The cap closes the turning bell of a propeller motor and passes up to 0.62 N m from its steel ring to the propeller, at up to 20,000 rpm. Heights are in mm above the motor's foot. The shaft offers a 5.53 seat above a collar whose top is at 21.5. The ring, 34.7 inside and 37.2 outside, ends at 22.8 and is glued on. Inside it are 14 magnets, evenly spaced, each covering 21° and lying from radius 15.75 to 17.33, with tops at 21.5; the cap should set their spacing. The fixed stator is 31 across up to 21.5, and its coils reach 23 between radii 9 and 14. The propeller's plastic hub, 13.5 wide, is clamped at 27 and mustn't slip. Cooling air has to pass through. The yearly number is 4,000.

Centring matters most at this speed, so spigot and bore are turned in one chucking, from 7075 for low mass. The 34.68 mm spigot fits the ring with 0.02 mm of play, and the 5.5 mm bore presses on the shaft by 0.03 mm.

Fourteen pockets are milled into the spigot's end. The fingers between them, 2 mm long, hold the magnets' pitch to 0.4°. They start at radius 16, which leaves 0.5 mm to the stator. The ceiling is at 23.5, 0.5 mm above the coils.

Six vents leave spokes 2.8 mm wide. At the outer end each takes 620 / (6 × 15.2) = 6.8 N. Over their 7 mm length that gives about 13 MPa at the root, where the cap is 2.8 mm thick. The crown rises towards the hub, where the spokes need the depth. On the 14 mm seat, 18 radial grooves 0.3 mm deep bite into the propeller's hub, so the drive doesn't rely on smooth friction.

The model, in CadQuery:

```python
"""Bell cap."""

import math
import cadquery as cq

BELL_D, RING_BORE, RING_Z = 37.2, 34.7, (4.2, 22.8)
STATOR_Z = 6.5
STATOR_H = 15
POLES = 14
MAGNET_ARC = 21
FINGER_H, MAGNET_PLAY, POCKET_RADII, POCKET_R = 2, 0.4, (13, 20.5), 2.1  # fingers on the cap set the magnets' pitch; the play is in degrees
SPIGOT_PLAY = 0.02
CAP_Z, CAP_RIM_Z, CAP_CEILING, CAP_HUB_D, CAP_RECESS_D, SEAT_D, SEAT_Z = STATOR_Z + STATOR_H, 23.5, 23.5, 11, 32, 14, 27
FINGER_Z = CAP_Z - FINGER_H
CAP_CROWN = [(17.5, 24.5), (15.5, 25.2), (8, 26.3)]  # radius, z
SEAT_GROOVES, SEAT_GROOVE_DEPTH = 18, 0.3  # serrations that key the propeller's hub
VENTS, VENT_RADII, SPOKE_W, VENT_R = 6, (8.2, 15.2), 2.8, 1.7
HUB_BORE = 5.5


def turned(point, degrees):
    c, s = math.cos(math.radians(degrees)), math.sin(math.radians(degrees))
    return (point[0] * c - point[1] * s, point[0] * s + point[1] * c)


def around(tool, count, start=0):
    """Copies of a tool, evenly spaced about z."""
    shape = tool.val()
    return cq.Workplane("XY").polarArray(0, start, 360, count).eachpoint(lambda loc: shape.moved(loc))


def cap_outside():
    """(radius, z) from the rim over the crown to the propeller's seat."""
    return [(BELL_D / 2, RING_Z[1]), (BELL_D / 2, CAP_RIM_Z), *CAP_CROWN, (SEAT_D / 2, SEAT_Z)]


def cap_underside():
    """(radius, z) from the hub's foot out to the spigot that centres the flux ring and ends in the fingers."""
    hub, recess, spigot = CAP_HUB_D / 2, CAP_RECESS_D / 2, (RING_BORE - SPIGOT_PLAY) / 2
    return [(hub, CAP_Z), (hub, CAP_CEILING), (recess, CAP_CEILING), (recess, FINGER_Z), (spigot - 0.3, FINGER_Z), (spigot, FINGER_Z + 0.3), (spigot, RING_Z[1])]


def magnet_pocket():
    """The gap between two fingers, about the x axis."""
    (inner, outer), half = POCKET_RADII, (MAGNET_ARC + MAGNET_PLAY) / 2
    corners = [turned((r, 0), angle) for r, angle in ((inner, -half), (outer, -half), (outer, half), (inner, half))]
    return cq.Workplane("XY").polyline(corners).close().extrude(CAP_Z).edges("|Z").fillet(POCKET_R)


def vent():
    """The opening between two spokes, about the x axis."""
    inner, outer = VENT_RADII
    # half the opening's angle at each radius, the spokes being of even width
    inner_half, outer_half = (180 / VENTS - math.degrees(math.asin(SPOKE_W / 2 / r)) for r in VENT_RADII)
    return (
        cq.Workplane("XY")
        .moveTo(*turned((inner, 0), -inner_half))
        .lineTo(*turned((outer, 0), -outer_half))
        .threePointArc((outer, 0), turned((outer, 0), outer_half))
        .lineTo(*turned((inner, 0), inner_half))
        .threePointArc((inner, 0), turned((inner, 0), -inner_half))
        .close()
        .extrude(SEAT_Z)
        .edges("|Z")
        .fillet(VENT_R)
    )


bore = HUB_BORE / 2
cap = (
    cq.Workplane("XZ")
    .polyline(cap_underside() + cap_outside() + [(bore, SEAT_Z), (bore, CAP_Z + 0.3), (bore + 0.3, CAP_Z)])
    .close()
    .revolve(360, (0, 0, 0), (0, 1, 0))
)
cap = cap.cut(around(vent(), VENTS))
cap = cap.cut(around(magnet_pocket(), POLES, MAGNET_ARC / 2))

groove = (
    cq.Workplane("YZ")
    .workplane(offset=bore - 0.5)
    .polyline([
        (0, SEAT_Z - SEAT_GROOVE_DEPTH),
        (2 * SEAT_GROOVE_DEPTH, SEAT_Z + SEAT_GROOVE_DEPTH),
        (-2 * SEAT_GROOVE_DEPTH, SEAT_Z + SEAT_GROOVE_DEPTH),
    ])
    .close()
    .extrude(SEAT_D / 2)
)
cap = cap.cut(around(groove, SEAT_GROOVES))

result = cap
```
